Last gear and wheel shaft of a toy car's gearbox. Datum: the outer wall's inner face, outward positive.

- Shaft bore: 7.16 mm, from 0 to +5.8.
- Inner bearing: 2.72 mm bore, from -7.3 to -5.9.
- Driving pinion: 8 teeth, module 0.5, 20°, shift +0.25, tip radius 2.55 mm, 7.92 to 8.0 mm away, from -4.0 to -0.15. Ratio 3:1.
- Another gear's rim passes 1.62 mm from our axis, from -5.6 to -4.0; a further one starts at -7.55.
- Two webs end at -3.45, 1.6 to 2.8 mm off the axis, and take inward thrust.
- The wheel's cross axle, 4.74 mm across with 1.74 mm ribs, enters from +6.1 to -1.8. Narrow crush ridges on its ribs, 4.9 mm across, grip in our socket from +0.9 to +3.3.

Stalled torque is 60 mN m at the wheel, which carries 1.2 N at +17.1. Fitting the wheel pushes inward with up to 60 N. Greased; 80,000 a year.

The ratio gives 24 teeth. They are 3.0 mm wide and stand between two collars raised 0.15 mm, so the gear bears endwise on smooth rings and never on its teeth. The inner collar leads the 60 N push into the webs.

Outward runs a 7.0 mm shaft with the cross socket, 7.9 mm deep, which leaves 1.1 mm of wall at the rib tips. Inward, the passing rim limits the journal. At 2.6 mm it clears that rim by 0.3 mm.

Stalled, the teeth carry 60 / 6 = 10 N. With the wheel's overhang, and the shaft bearing on the outer edge of its bore, the journal sees up to 9 N, 3.2 mm from its root: 29 N mm on 1.7 mm³, or 17 MPa. A 0.25 mm fillet eases that root.

Acetal runs well in plastic bores. Teeth, shaft and socket come from one mould half, and the gate sits on the journal's end, which touches nothing.

The part in CadQuery (millimetres):

```python
"""Output gear. The teeth stand on z = 0 between two thrust collars; the shaft runs toward +z and the inner journal toward -z.
z = 0 lies at -3.25 from the brief's datum, and +z is outward."""

from math import acos, cos, degrees, hypot, pi, radians, sin, tan
import cadquery as cq

PITCH = 8.0
BEAM_H = 7.8
CROSS_D, CROSS_RIB = 4.8, 1.8
PIN_L = 7.9
WHEEL_Y = 49.0
FLOOR_Z = -3.2
HUB_Z = FLOOR_Z - BEAM_H
MODULE, PINION_TEETH, WHEEL_TEETH, SHIFT, BACKLASH = 0.5, 8, 24, 0.25, 0.06
PINION_TIP, WHEEL_TIP, TIP_CLEARANCE, ROOT_FILLET = 2.55, 6.3, 0.2, 0.15
CENTRES = MODULE * (PINION_TEETH + WHEEL_TEETH) / 2
THRUST_H = 0.15
OUTPUT_Y = 28.65
OUTPUT_W = 3.0
OUTPUT_D = 7.0
OUTPUT_COLLAR_R = 4.2
JOURNAL_Y = 25.3
JOURNAL_D = 2.6
JOURNAL_WALL = 1.4
OUTPUT_END = WHEEL_Y + HUB_Z - 0.05


def polar(angle, radius):
    return radius * cos(radians(angle)), radius * sin(radians(angle))


def cross(depth):
    """A cross hole of the given depth, standing on z = 0."""
    upright = (True, True, False)
    return (
        cq.Workplane("XY")
        .box(PITCH, CROSS_RIB, depth, centered=upright)
        .union(cq.Workplane("XY").box(CROSS_RIB, PITCH, depth, centered=upright))
        .edges("|Z")
        .edges(cq.selectors.BoxSelector((-CROSS_RIB, -CROSS_RIB, 0), (CROSS_RIB, CROSS_RIB, depth)))
        .fillet(0.3)
        .intersect(cq.Workplane("XY").circle(CROSS_D / 2).extrude(depth))
    )


def gear_teeth(teeth, shift, tip, root, width):
    """Involute teeth of 20 degrees with filleted roots, one of them on +x."""
    pitch, pressure = MODULE * teeth / 2, radians(20)
    base = pitch * cos(pressure)
    involute = lambda a: tan(a) - a
    thick = MODULE * (pi / 2 + 2 * shift * tan(pressure)) - BACKLASH
    half = lambda r: degrees(thick / (2 * pitch) + involute(pressure) - involute(acos(min(base / r, 1))))
    middle, step = (base + tip) / 2, 360 / teeth
    outline = cq.Workplane("XY").moveTo(*polar(-half(base), root))
    for k in range(teeth):
        at = k * step
        outline = (
            outline.lineTo(*polar(at - half(base), base))
            .threePointArc(polar(at - half(middle), middle), polar(at - half(tip), tip))
            .threePointArc(polar(at, tip), polar(at + half(tip), tip))
            .threePointArc(polar(at + half(middle), middle), polar(at + half(base), base))
            .lineTo(*polar(at + half(base), root))
            .threePointArc(polar(at + step / 2, root), polar(at + step - half(base), root))
        )
    return (
        outline.close()
        .extrude(width)
        .edges("|Z")
        .filter(lambda e: hypot(e.Center().x, e.Center().y) < root + 0.01)
        .fillet(ROOT_FILLET)
    )


def wheel_teeth():
    return gear_teeth(WHEEL_TEETH, -SHIFT, WHEEL_TIP, CENTRES - PINION_TIP - TIP_CLEARANCE, OUTPUT_W)


JOURNAL_L = OUTPUT_Y - JOURNAL_Y + JOURNAL_WALL / 2 + 0.2
JOURNAL_FILLET = 0.25

length, r, journal = OUTPUT_END - OUTPUT_Y, OUTPUT_D / 2, JOURNAL_D / 2
shaft = (
    cq.Workplane("XZ")
    .moveTo(0, -JOURNAL_L)
    .lineTo(journal - 0.15, -JOURNAL_L)
    .lineTo(journal, 0.15 - JOURNAL_L)
    .lineTo(journal, -THRUST_H - JOURNAL_FILLET)
    .tangentArcPoint((JOURNAL_FILLET, JOURNAL_FILLET))
    .lineTo(OUTPUT_COLLAR_R, -THRUST_H)
    .lineTo(OUTPUT_COLLAR_R, OUTPUT_W + THRUST_H)
    .lineTo(r, OUTPUT_W + THRUST_H)
    .lineTo(r, length - 0.3)
    .lineTo(r - 0.3, length)
    .lineTo(0, length)
    .close()
    .revolve(360, (0, 0), (0, 1))
)
gear = shaft.union(wheel_teeth()).cut(cross(PIN_L).translate((0, 0, length - PIN_L)))

result = gear
```
